- Carries one drive wheel of an indoor tug and turns it; 120 a year.
- All positions are distances from the tug's middle, outward.
- Gearhead: hollow shaft, 20 mm bore, from 86 to 138.5, with a keyway for a 6 × 6 × 36 key.
- Two 6004 bearings (20 × 42 × 12, inner ring 27 mm across), their inner faces at 143 and 178. Their inner rings turn with the axle and are pressed.
- Two loose steel sleeves on the axle, 20.25 mm bore and 26 mm across: one between the bearings' inner rings, from 155 to 178, and one between outer bearing and hub, from 190 to 195.
- Wheel hub: 20 mm bore from 195 to 215, keyed 6 × 6 × 16, and held by a washer and one M8 screw from outside.
- Torque 12 N m rated, 18 N m peak, both ways, at 100 rpm.
- The wheel carries 280 N at 200, three times that in shocks.

Gearhead, bearings and wheel all have a 20 mm bore, so the axle is a plain 20 mm shaft with one collar, turned from C45. The collar, 26 mm across from 139 to 143, fits between gearhead and first bearing and stays inside the bearing's inner ring. Everything outboard is clamped against it.

The bearing seats measure 20.01 mm for a press fit. Both ends are 19.97 mm, so gearhead and hub slide on, and the bearings pass the wheel's end freely. The axle ends at 214, 1 mm inside the hub's face, so the end screw clamps the hub and not the axle. Its M8 thread is 18 mm deep.

Both keyways are 3.5 mm deep and in line, so they are milled in one set-up.

A shock of 840 N acts 16 mm outside the outer bearing's centre: 13.4 N m over 785 mm³ is 17 MPa. Peak torque adds 11 MPa of shear. The bores set the diameter, not strength.

The model, in build123d:

```python
"""Axle."""

from build123d import *

AXLE_D, AXLE_SLIP, AXLE_SEAT, AXLE_COLLAR_D = 20, 19.97, 20.01, 26  # 6004 bearings on k6 seats
AXLE_IN, AXLE_COLLAR, AXLE_BEARINGS, AXLE_END = 90, 139, (143, 178), 214
KEY_W = 6
KEY_DEPTH = 3.5
GEAR_KEY = (114, 36)
WHEEL_KEY = (204, 16)
PITCHES = {3: 0.5, 4: 0.7, 5: 0.8, 6: 1, 8: 1.25, 10: 1.5, 12: 1.75}
TAP_DRILLS = {3: 2.5, 4: 3.3, 5: 4.2, 6: 5, 8: 6.8, 10: 8.5, 12: 10.2}
B6004 = (20, 42, 12, 27)


def outline(points, radius=0):
    """A polygon, its corners rounded."""
    area = sum(a[0] * b[1] - a[1] * b[0] for a, b in zip(points, [*points[1:], points[0]]))
    with BuildSketch() as shape:
        Polygon(*(points if area > 0 else points[::-1]), align=None)
        if radius:
            fillet(shape.vertices(), radius)
    return shape.sketch


def turned(*profile):
    """A round body from the corners (diameter, z) of its half section; a third number chamfers that corner."""
    with BuildPart() as body:
        with BuildSketch(Plane.XZ) as half:
            add(outline([(p[0] / 2, p[1]) for p in profile]))
            for d, z, size in (p for p in profile if len(p) > 2):
                chamfer(half.vertices().sort_by_distance((d / 2, z, 0))[0], size)
        revolve(axis=Axis.Z)
    return body.part


def tapped(d, depth):
    """The room of a blind tapped hole below z = 0, drilled three pitches deeper than its thread."""
    core, bottom = TAP_DRILLS[d], depth + 3 * PITCHES[d]
    return turned((0, 0), (d, 0), (d, -depth), (core, -depth), (core, -bottom), (0, -bottom - 0.3 * core))


seat_end = AXLE_BEARINGS[1] + B6004[2]
with BuildPart() as axle:
    add(turned((0, AXLE_IN), (AXLE_SLIP, AXLE_IN, 1), (AXLE_SLIP, AXLE_COLLAR), (AXLE_COLLAR_D, AXLE_COLLAR), (AXLE_COLLAR_D, AXLE_BEARINGS[0]),
               (AXLE_SEAT, AXLE_BEARINGS[0]), (AXLE_SEAT, seat_end), (AXLE_SLIP, seat_end + 1), (AXLE_SLIP, AXLE_END, 1), (0, AXLE_END)))
    with BuildSketch(Plane.YZ.offset(AXLE_D / 2 - KEY_DEPTH)):
        for middle, length in (GEAR_KEY, WHEEL_KEY):
            with Locations((0, middle)):
                SlotOverall(length, KEY_W, rotation=90)
    extrude(amount=KEY_W, mode=Mode.SUBTRACT)
    with Locations((0, 0, AXLE_END)):
        add(tapped(8, 18), mode=Mode.SUBTRACT)

result = axle.part
```
